Two aluminium motor housings meet with a gap of exactly 1.0 mm, fixed by a metal land 41.2 mm across round the shaft axis, and coolant must not get through. Around that axis (x across, y up) the joint faces are 53.7 mm wide, reach from y −26.9 to 31.5, and have corner notches starting at 17.7. One face is also hollowed: channels for screw heads, open to the outside, take away its corners from (±20.7, 10.2) and (±10.2, −20.7) outward, and two blind pockets lie at x ±4.5 to ±14.5, y 25.0 to 29.6. In the other face the pockets of the upper screws reach from x ±12.4 to ±16.5 and from y 19.4 to 29.8. Four M2.5 screws cross the gap: those at (±14.6, 22.2) lie in pockets open to the outside, those at (±6.3, −22) inside the sealed room. A bush with a 5 mm collar, at (0, 26.5), carries sensor leads across and also belongs inside. The seal is needed 12,000 times a year, and sees oil and splash up to IP65.

Since metal sets the gap, the seal only needs the right thickness. Nitrile sheet of 1.2 mm is squeezed to 1.0 mm, a sixth, whatever the screw torque. Common sheet varies by about 0.2 mm, which could take the whole squeeze, so it must be ordered to 1.2 ± 0.1 mm; the squeeze then stays between 0.1 and 0.3 mm, or 9 and 23%. Nitrile stands the oil. The part is flat, so a steel-rule die cuts it and no mould is needed.

The seal line decides the outline. The upper screws stay outside it, in notches 3.2 mm wide cut in from the edge, so their holes need no sealing. The opening goes round the land, then dips to take in the lower screws and rises in a neck 5.4 mm wide for the bush. The narrowest band of rubber is above the bush, 2.0 mm; below the lower screws it is 3.2 mm. The hollows in the faces leave less of the rubber squeezed: 1.8 mm beside the bush and 2.3 mm beside the lower screws, still more than its thickness. The outer edge lies just inside both housings, except at the corners, where it bridges the channels for the screw heads.

The part in CadQuery (millimetres):

```python
"""Housing gasket."""

import math
import cadquery as cq

SIDE = 55
HALF = SIDE / 2
NOTCH = 18  # the corner notches, which let a key reach the mounting screws, begin here
NOTCH_R = 3
EDGE_R = 1.2
TOP = 31.5  # connector face above the shaft
STOCK = 0.4  # left on cast faces that are machined
LAND_D = 41.2  # the encoder housing seats on this land, which sets the squeeze of its gasket
DUCT = (0, 26.5)
BUSH_COLLAR_D = 5
SEAM_GAP = 1
SEAM_SQUEEZE = 0.1
WINDOW = (14.6, 22.2)
FLOOR_SCREWS = [(6.3, -22), (-6.3, -22)]


def tan(degrees):
    return math.tan(math.radians(degrees))


def mirrored(half):
    """The corners of a symmetric outline, from those of its right half."""
    return half + [(-x, y, r) for x, y, r in reversed(half)]


def rounded(corners):
    """A sketch through corners (x, y, radius)."""
    points = [c[:2] for c in corners]
    sketch = cq.Sketch().polygon(points + points[:1])
    for x, y, r in corners:
        if r:
            sketch = sketch.reset().vertices(cq.NearestToPointSelector((x, y, 0))).fillet(r)
    return sketch.reset()


def cross(half=HALF, notch=NOTCH, top=None):
    """The square with notched corners that runs through the motor."""
    top = top or half
    return mirrored([(notch, -half, EDGE_R), (notch, -notch, NOTCH_R), (half, -notch, EDGE_R),
                     (half, notch, EDGE_R), (notch, notch, NOTCH_R), (notch, top, EDGE_R + (top > half) * STOCK * 2)])


def housing_gasket_corners():
    """The window screws stay outside the seal, in notches; the floor screws and the duct lie inside it."""
    edge, (x, y), half, land = NOTCH - 0.4, WINDOW, 1.6, LAND_D / 2 + 0.3
    right = cross(HALF - 0.7, edge, TOP - 0.3)[:6]
    right[4] = (edge, edge, 2)
    right[5:5] = [(edge, y - half, 0), (x - half, y - half, 1.5), (x - half, y + half, 1.5), (edge, y + half, 0)]
    low_x, low_y = FLOOR_SCREWS[0][0] + half, FLOOR_SCREWS[0][1] - half
    neck, flank, duct = land * math.sqrt(2) - low_x, land * tan(22.5), BUSH_COLLAR_D / 2 + 0.2
    return mirrored(right), mirrored([(low_x, low_y, 0.8), (low_x, -neck, 0.8), (land, -flank, land - 1), (land, flank, land - 1),
                                      (flank, land, 8), (duct, land, 0.8), (duct, DUCT[1] + duct, 2)])


outside, opening = housing_gasket_corners()
thickness = SEAM_GAP + 2 * SEAM_SQUEEZE
gasket = (
    cq.Workplane("XY")
    .placeSketch(rounded(outside))
    .extrude(thickness)
    .cut(cq.Workplane("XY").placeSketch(rounded(opening)).extrude(thickness))
)

result = gasket
```
